Fingers brush the steel shaft of a joystick just below its ball, and loose dust washers slide along with it. A cover is wanted for that stretch.

- Shaft: 9 mm, nickel plated, tilting 10.5° at most.
- Lower neighbour: the flat top of a pivot, 14.8 mm across. Upper neighbour: the ball's flat underside, 27.3 mm higher. The cover must not keep the ball from tightening on the shaft's own shoulder, which is level with that underside.
- Two washers with 11.8 mm holes ride round it, the lower about 1.6 mm above the pivot's top. One is dropped on from above after the cover is in place.
- It may spin. No tools or fasteners at assembly.
- Black, to match the case. 20,000 a year.

Nothing presses on this piece, so it can be a plain thin tube, moulded in black ABS and held only by its neighbours.

It is 27.1 mm long, 0.2 mm less than the space. The ball therefore tightens on the shaft and never on the tube. The bore starts at 9.2 mm, 0.1 mm clear of the shaft all round, so the tube drops on and spins freely.

A long thin bore needs draft to leave its core pin. I give bore and outside the same 0.5°, both opening upwards, which keeps the wall at 0.95 mm from end to end. The outside grows from 11.1 mm at the pivot to 11.6 mm under the ball. That still passes through the washers' 11.8 mm holes, so the upper washer can go on after the tube. The mould parts at the wide upper end, where the ball hides the line.

The part in CadQuery (millimetres):

```python
"""Sleeve. Origin at the centre of the pivot, 1.2 mm below its flat top; +z is towards the ball."""

from math import radians, tan
import cadquery as cq

FINE_DRAFT = 0.5
PLAY = 0.2
BALL_H = 38
SLEEVE_D = 11.1
PIVOT_DEPTH = 7
BALL_FLAT = 16.5
PIVOT_TOP = 1.2
SHAFT_D = 9
BALL_Z = PIVOT_DEPTH + BALL_H
SHOULDER = BALL_Z - BALL_FLAT


def lean(height, angle=FINE_DRAFT):
    return height * tan(radians(angle))


def turned(*points):
    """A solid of revolution about z from its (radius, height) outline."""
    return cq.Workplane("XZ").polyline(points).close().revolve(360, (0, 0, 0), (0, 1, 0))


top, bore = SHOULDER - PLAY, (SHAFT_D + PLAY) / 2
taper = lean(top - PIVOT_TOP)

result = turned((bore, PIVOT_TOP), (SLEEVE_D / 2, PIVOT_TOP), (SLEEVE_D / 2 + taper, top), (bore + taper, top))
```
